This part carries the hand of a prosthetic arm and turns it through 170°. A fixed cable stem, 6.4 mm in diameter, runs through its middle.

All x positions run from the elbow axis towards the hand.
- Tail bearing: 10 mm bore, 5 mm wide, x = 222 to 227.
- Gear: 12 mm bore, x = 228 to 239, held by an M3 set screw at x = 236.
- Main bearing: 20 mm bore, 7 mm wide, x = 242 to 249.
- Hand: its 20.2 mm socket runs from x = 255 to 271; three M3 screws enter radially at x = 264, 120° apart.
- Loads: 1.5 N m of twist, and 7 kg on the palm at x = 345.
- The hand must come off without disturbing bearings or gear.
- Low weight matters, since it sits far from the elbow. Forty are made each year.

Every seat here is round and shares one axis, so the part is turned. Low weight calls for aluminium, and the screw threads and bearing seats for a strong one: 7075.

The diameters step up from the tail: 10, 12, then a 23 mm collar, then 20 mm. Gear and tail bearing go on from one end and the main bearing from the other, and the 3 mm collar locates both gear and main bearing. The bearing seats are 0.01 mm over size for a firm fit. A 7 mm bore clears the stem by 0.3 mm all round.

The 7 kg load gives 6.8 N m at the main bearing, and so 325 N at the tail, 21 mm away. Where the set screw's flat thins the 12 mm section beside the collar, the moment is 4.6 N m, or about 33 MPa: far below what 7075 bears. A short flat under the set screw keeps its burr off the gear's bore.

CAD program (FreeCAD, mm):

```python
"""Wrist shaft. Turns round the stem of the slip ring; the hand is plugged and screwed on its nose. z here is the brief's x: it runs from the elbow axis towards the hand."""

import math
import FreeCAD as App
import Part
from FreeCAD import Vector

FOREARM_LENGTH = 255
COLLAR_X = (227, 252)
WRIST_BEARING_X = 242
GEAR_X, GEAR_WIDTH, GEAR_HUB, GEAR_BORE = 228, 5, (22, 6), 12
SHAFT_END, SHAFT_BORE, HAND_SCREW_X, HAND_SCREW_ANGLES = 271, 7, 9, (0, 120, 240)
SHAFT_FLAT = 0.5
BEARINGS = {"683": (3, 7, 3), "684": (4, 9, 4), "686": (6, 13, 5), "695": (5, 13, 4), "6800": (10, 19, 5), "6804": (20, 32, 7), "cross-roller": (20, 31, 5)}
SEAT_FIT = 0.01
SLIP_FIT = 0.02
ALONG_X = App.Rotation(Vector(0, 1, 0), 90)


def radial(z, radius, angles):
    """Seats round the z axis that look outward."""
    return [App.Placement(Vector(0, 0, 0), App.Rotation(Vector(0, 0, 1), a)) * App.Placement(Vector(radius, 0, z), ALONG_X) for a in angles]


def block(x, y, z):
    """A box between two limits on each axis."""
    return Part.makeBox(*(max(v) - min(v) for v in (x, y, z)), Vector(min(x), min(y), min(z)))


def stepped(*steps, edge=0.3, bore=False):
    """A turned contour as (diameter, z), from z, diameter, z, diameter ... z. Its outside corners are chamfered, and its smallest steps are tapers."""
    zs, ds, way, points = steps[::2], steps[1::2], -1 if bore else 1, []
    for k, d in enumerate(ds):
        for j, z, inward in ((k - 1, zs[k], 1), (k + 1, zs[k + 1], -1)):
            drop = way * (d - ds[j]) / 2 if 0 <= j < len(ds) else math.inf
            size = edge if drop > edge + 0.25 else min(edge, 0.2)
            corner = [(d, z)] if drop <= 0 or not edge else [(d, z + inward * 2 * edge)] if drop < 0.45 else [(d - 2 * way * size, z), (d, z + inward * size)]
            points += corner[::inward]
    return points


def turned(outside, inside):
    """The half section of a turned piece."""
    points = [Vector(d / 2, 0, z) for d, z in [*outside, *inside[::-1]]]
    return Part.Face(Part.makePolygon(points + points[:1]))


WRIST_BORE, WRIST_D, WRIST_WIDTH = BEARINGS["6804"]
TAIL_BORE, TAIL_D, TAIL_WIDTH = BEARINGS["6800"]
GEAR_END = GEAR_X + GEAR_WIDTH + GEAR_HUB[1]
WRIST_SHAFT_OUTSIDE = stepped(COLLAR_X[0] - TAIL_WIDTH, TAIL_BORE + SEAT_FIT, COLLAR_X[0], GEAR_BORE - SLIP_FIT, GEAR_END, WRIST_BORE + 3, WRIST_BEARING_X, WRIST_BORE + SEAT_FIT, WRIST_BEARING_X + WRIST_WIDTH + 1, WRIST_BORE - 0.1, SHAFT_END)
WRIST_SHAFT_INSIDE = stepped(COLLAR_X[0] - TAIL_WIDTH, SHAFT_BORE, SHAFT_END, bore=True)
HAND_SCREW_SEATS = radial(FOREARM_LENGTH + HAND_SCREW_X, WRIST_BORE / 2, [90 + a for a in HAND_SCREW_ANGLES])
WHEEL_SCREW_X, WHEEL_FLAT = GEAR_END - GEAR_HUB[1] / 2, 5

part = turned(WRIST_SHAFT_OUTSIDE, WRIST_SHAFT_INSIDE).revolve(Vector(0, 0, 0), Vector(0, 0, 1), 360)
part = part.cut(block((GEAR_BORE / 2 - SHAFT_FLAT, 8), (-6, 6), (WHEEL_SCREW_X - WHEEL_FLAT / 2, WHEEL_SCREW_X + WHEEL_FLAT / 2)))
for seat in HAND_SCREW_SEATS:
    part = part.cut(Part.makeCylinder(1.5, 8, Vector(0, 0, -8)).transformed(seat.toMatrix()))

result = part
Part.show(result)
```
